On the driven side of a belt drive, a pulley must be gripped on a plain shaft of only 6 h7, and the belt must not bend that shaft. This part does the gripping and also runs in an outer bearing. Zero is the housing's joint face.

- Shaft: ends 7 below; its end should set the pulley's depth.
- Steel pulley: thread M18 x 1 from 4.5 above to 9 below, then a 5° cone (a side) widening to 20.8 across at 21.5 below. It is tightened with 15 Nm, which puts about 22 kN on the cone, while this part is held from above.
- Needle bearing without inner ring, with lip seals: for a 10 h6 journal, from 7.2 to 19.2 above.
- Cover: 21 above. Axis face: 30 below, with a 30 mm hole round the shaft.

It passes 3 Nm at 6,000 rpm; the belt pulls up to 260 N. Make 800 a year.

Gripping and running ask for different surfaces on one piece. I turn it from 42CrMo4, which takes the strain in the slit neck, and induction-harden and grind only the pin. Bore, cone and thread so keep their sizes.

The shaft needs 3,000 / (3 x 0.15) = 6.7 kN of grip, against 22 kN on the cone. Six 0.8 mm slits make fingers that bend at a neck 10 mm across and 4 wide. A 0.3 mm relief in front of 15 mm depth makes the pulley press their free ends. The 6 mm bore is reamed, with a 6.2 mm run-out at its floor, and that floor stops on the shaft's end.

The pin is 9.995 mm across and serves as the needles' raceway. A 1 mm groove at its foot lets the grinding wheel run out, and a slim taper at its tip protects the seals. It ends at 20 mm, 1 mm below the cover. A socket for a 5 mm key goes 7 mm into it and leaves 2 mm of wall at the corners.

The model, in CadQuery:

```python
"""Axis sleeve."""

import math
import cadquery as cq

BASE_DEPTH = 30
HOLE_BREAK = 0.3
AXIS_SHAFT_D = 6  # H7 in the sleeve
AXIS_SHAFT_L = 23
THREAD_D = 18  # M18 x 1
THREAD_FRONT = 6
THREAD_REAR = -7
THREAD_LEAD = 0.8
NECK_W = 4  # lets the fingers bend
AXIS_NECK_D = 10
CONE_ANGLE = 5  # degrees a side
CONE_SMALL_D = 19
CONE_FRONT = THREAD_REAR - NECK_W
CONE_STEP = 0.3  # the cone is relieved near the neck, so that the pulley presses the fingers' free ends
CONE_STEP_Z = -15
SLEEVE_REAR = -27.5
SLITS = 6
SLIT_W = 0.8
SLIT_END = THREAD_REAR - 0.5
AXIS_BORE_END = AXIS_SHAFT_L - BASE_DEPTH
BORE_RELIEF = (1.5, 6.2)  # width and diameter of the reamer's run-out in the axis sleeve
AXIS_SOCKET_AF = 5.1  # for a 5 mm key
AXIS_SOCKET_DEPTH = 7
CHIP_ROOM = 1.5  # under the socket
SOCKET_R = 0.5
LEAD = 0.5  # lead-in chamfers
NEEDLE_BORE = 10
PIN_D = NEEDLE_BORE - 0.005  # h6
PIN_END = 20
PIN_LEAD = (0.8, 9.1)  # length and small diameter of the 30 degree lead-in for the seals
PIN_RELIEF = (1, 9.4)  # width and diameter of the wheel's run-out


def cone_r(z):
    """Radius of the clamping cone at z."""
    return CONE_SMALL_D / 2 + (CONE_FRONT - z) * math.tan(math.radians(CONE_ANGLE))


def cone_profile():
    """Outside of a sleeve from its rear face to the neck: the cone that the pulley rides on, a small step, and the relieved part."""
    relief = CONE_STEP_Z + 2 * CONE_STEP
    return [(cone_r(SLEEVE_REAR) - HOLE_BREAK, SLEEVE_REAR), (cone_r(SLEEVE_REAR + HOLE_BREAK), SLEEVE_REAR + HOLE_BREAK),
            (cone_r(CONE_STEP_Z), CONE_STEP_Z), (cone_r(relief) - CONE_STEP, relief), (cone_r(CONE_FRONT) - CONE_STEP, CONE_FRONT)]


def clamping_sleeve(shaft_d, bore_end, neck_d, socket_af, socket_depth, nose):
    """A slit cone behind a thread; nose is the outline in front of the thread, out to the end face."""
    thread, end = THREAD_D / 2, nose[-1][1]
    neck = (
        cq.Workplane("XZ")
        .center(neck_d / 2 + THREAD_D / 2, THREAD_REAR - NECK_W / 2)
        .slot2D(THREAD_D, NECK_W)
        .revolve(360, (-(neck_d / 2 + THREAD_D / 2), 0), (-(neck_d / 2 + THREAD_D / 2), 1))
    )
    socket = (
        cq.Workplane("XY", origin=(0, 0, end))
        .polygon(6, 2 * socket_af / math.sqrt(3))
        .extrude(-socket_depth)
        .edges("|Z")
        .fillet(SOCKET_R)
    )
    sleeve = (
        cq.Workplane("XZ")
        .polyline([(0, SLEEVE_REAR), *cone_profile(), (thread, CONE_FRONT), (thread, THREAD_FRONT - THREAD_LEAD), *nose, (0, end)])
        .close()
        .revolve(360, (0, 0), (0, 1))
        .cut(neck)
        # bore for the shaft
        .faces("<Z").workplane()
        .cskHole(shaft_d, shaft_d + 2 * LEAD, 90, bore_end - SLEEVE_REAR)
        # socket for the key that holds the sleeve
        .faces(">Z").workplane()
        .cskHole(socket_af, 2 * (socket_af / math.sqrt(3) + HOLE_BREAK), 90, socket_depth + CHIP_ROOM)
        .cut(socket)
    )
    slit = cq.Workplane("XY", origin=(0, 0, SLEEVE_REAR)).rect(2 * THREAD_D, SLIT_W).extrude(SLIT_END - SLEEVE_REAR)
    for k in range(SLITS // 2):
        sleeve = sleeve.cut(slit.rotate((0, 0, 0), (0, 0, 1), k * 360 / SLITS))
    return sleeve


pin, relief, start = PIN_D / 2, PIN_RELIEF[1] / 2, THREAD_FRONT + PIN_RELIEF[0]
nose = [(THREAD_D / 2 - THREAD_LEAD, THREAD_FRONT), (relief, THREAD_FRONT), (relief, start), (pin, start), (pin, PIN_END - PIN_LEAD[0]), (PIN_LEAD[1] / 2, PIN_END)]
bore_relief = cq.Workplane("XY", origin=(0, 0, AXIS_BORE_END)).circle(BORE_RELIEF[1] / 2).extrude(-BORE_RELIEF[0])

result = clamping_sleeve(AXIS_SHAFT_D, AXIS_BORE_END, AXIS_NECK_D, AXIS_SOCKET_AF, AXIS_SOCKET_DEPTH, nose).cut(bore_relief)
```
